A satellite antenna with a built-in compass (50 mm across, 27 g) has to stand on the plastic cover of a drone.

With z = 0 on the cover's mounting pad, and the hole's axis as centre:
- The pad is flat over 26 mm. The cover is 1.5 mm thick there, with a 10.2 mm hole and a 2.1 mm hole 8.5 mm behind it.
- The antenna has a round recess underneath, 24.2 mm across and 1.5 mm deep, and a 2.1 mm hole 8.5 mm behind its centre.
- The cover's crown rises to z = 13; the antenna's underside must be above that.
- The antenna's lead ends in a 5.4 x 3.6 mm plug, which must pass down through the part.
- The compass must keep its heading, so nothing magnetic and no turning.
- 30 mm is free below the cover. 100 a year.

I turn a hollow post from 6061, which doesn't disturb the compass. The plug measures 6.5 mm across its corners, so the bore is 6.8 mm.

Below the pad an M10 x 1 stud, 11 mm long, passes the cover, a 2 mm washer and a 5 mm nut, 8.5 mm in all. The fine thread keeps a wall round the bore: 0.95 mm at the 8.7 mm relief.

A 24 mm disc at the foot spreads the clamping on the pad, and a second one at the top fits the antenna's recess, where the antenna is glued on. With the post's top 20 mm above the pad, the antenna's underside stands at 18.5 mm, 5.5 mm above the crown.

A nut alone could let the post turn. Each disc therefore has a reamed seat for a 2 mm pin, 8.5 mm behind the axis. Both seats are made on one line, so that antenna and cover can share a heading.

The pin needs a close fit in the cover's 10.2 mm hole to work with. If the 8.7 mm relief lay there, 0.75 mm of play in the hole with 0.05 mm at the pin would let the post swing 5.4° either way. So the stud's first 1.5 mm below the pad is a plain 10 mm length, whose 0.1 mm of play leaves 1°. The 2 mm relief follows below it, inside the washer, and ends where the nut begins. The antenna's recess and pin hole allow 1° more, until the glue has set.

The model, in CadQuery:

```python
"""Antenna mast. Hollow, for the antenna's lead; the M10 x 1 stud below z = 0 goes through the canopy."""

import cadquery as cq

PIN_PRESS = 0.02  # a dowel's seat is reamed this much under it
MAST_D, MAST_H, MAST_DISC_D, MAST_FOOT_T, MAST_TOP_T = 10, 20, 24, 4, 3
MAST_STUD = 11
MAST_PILOT = 1.5  # plain, as long as the cover is thick: it fills the hole, so that the post can't swing round its pin
MAST_RELIEF = 2  # from the pilot down to the nut
MAST_RELIEF_D = 8.7
MAST_BORE = 6.8
MAST_PIN_D = 2
MAST_PIN_Y = 8.5


def section(points):
    """A closed outline of (r, z) points, ready to revolve about z."""
    return cq.Workplane("XZ").polyline(points).close()


r, root, disc, neck = MAST_D / 2, MAST_RELIEF_D / 2, MAST_DISC_D / 2, MAST_H - MAST_TOP_T
mast = section([(MAST_BORE / 2, -MAST_STUD), (root, -MAST_STUD), (r, r - root - MAST_STUD),
                (r, -MAST_PILOT - MAST_RELIEF), (root, -MAST_PILOT - MAST_RELIEF), (root, -MAST_PILOT), (r, -MAST_PILOT), (r, 0),
                (disc, 0), (disc, MAST_FOOT_T), (r, MAST_FOOT_T), (r, neck), (disc, neck), (disc, MAST_H), (MAST_BORE / 2, MAST_H)]
               ).revolve(360, (0, 0, 0), (0, 1, 0))
pin = cq.Workplane("XY").center(0, MAST_PIN_Y).circle((MAST_PIN_D - PIN_PRESS) / 2).extrude(MAST_H)

result = mast.cut(pin)
```
